Behind a camera drone's canopy a small platform carries the outlet panel and a receiver mast. All places are from the rotor centre, with y toward the tail. It rests on four 6 mm posts with M3 threads at (±36, −32) and (±33.5, 3). The panel, 63 x 44 mm and centred at y = −21, stands on 3 mm sleeves and is held from below by 2.2 mm screws at (±21.5, −35.5) and (±26, −6.5). Its leads come up at y = −35, within 15 mm of the centre line. The mast's 19 mm flange sits at y = 12, with M2.5 screws at x = ±6.5. Plugging in an accessory pushes down with about 50 N. It should be light and must not short a loose lead; 500 a year.

The panel's screws stand within 15 mm of the posts, so the plugging force has a short path. Even if all 50 N came down at one of them and only 30 mm of width helped, the stress in a 2 mm plate would be 50 × 15 / 20 = 38 MPa. Phenolic laminate carries that. It has half the density of aluminium and insulates the leads that pass through it.

The outline, about 95 mm wide and 69 mm long, follows what it carries: wide at the front posts and narrowing toward the mast. A 36 x 20 mm window under the panel lets the leads up. Corners have 3 mm radii and the window 4 mm, so a router can cut them. The edges are drawn square at both faces and could chafe the leads; the window's must be broken by about 0.3 mm before the plate is fitted.

Holes are 3.2 mm for the posts, 2.7 mm for the mast and 2.4 mm for the panel. Two more 3.2 mm holes, at (±42, −25), stay empty; nothing mounts there, so they can be left out. The plate is drilled and routed from sheet in one set-up.

The model, in FreeCAD:

```python
"""Deck."""

import FreeCAD as App
import Part
from FreeCAD import Vector

PLATE_T = 2
M3_CLEAR, M25_CLEAR, M2_CLEAR = 3.2, 2.7, 2.4
PLATE_CORNER = 3
DECK_PLAN = ((24, -46), (39, -39), (48, -25), (40, -14), (36, 15), (12, 23))
DECK_SCREWS = ((36, -32), (33.5, 3))
DECK_WING_HOLE = (42, -25)
DECK_WINDOW = (0, -30, 36, 20)      # leads to the panel board
CASE_Y = -21
CASE_SCREWS = ((21.5, -14.5), (26, 14.5))
MAST_Y = 12
MAST_SCREW_X = 6.5


def both(*points):
    """Each point and its mirror image across the centre line."""
    return [(side * p[0], *p[1:]) for p in points for side in (-1, 1)]


def whole(half):
    """The closed outline whose +x half is given."""
    return [*half, *((-x, y) for x, y in reversed(half))]


CASE_POSTS = both(*CASE_SCREWS)


def round_upright(solid, radius):
    """The solid with its vertical edges rounded."""
    upright = [e for e in solid.Edges if e.BoundBox.ZLength > 0.1]
    return solid.makeFillet(radius, upright)


def pierced(outline, windows, holes, thickness=PLATE_T):
    points = [Vector(x, y, 0) for x, y in outline]
    plate = Part.Face(Part.makePolygon(points + points[:1])).extrude(Vector(0, 0, thickness))
    plate = round_upright(plate, PLATE_CORNER)
    tools = []
    for x, y, width, length in windows:
        window = Part.makeBox(width, length, thickness, Vector(x - width / 2, y - length / 2, 0))
        tools.append(round_upright(window, min(PLATE_CORNER + 1, width / 2 - 0.2)))
    for d, places in holes.items():
        for x, y in places:
            tools.append(Part.makeCylinder(d / 2, thickness, Vector(x, y, 0)))
    return plate.cut(tools)


half = DECK_PLAN
windows = [DECK_WINDOW]
holes = {M3_CLEAR: both(*DECK_SCREWS, DECK_WING_HOLE), M25_CLEAR: both((MAST_SCREW_X, MAST_Y)),
         M2_CLEAR: [(x, CASE_Y + y) for x, y in CASE_POSTS]}

result = pierced(whole(half), windows, holes)
Part.show(result)
```
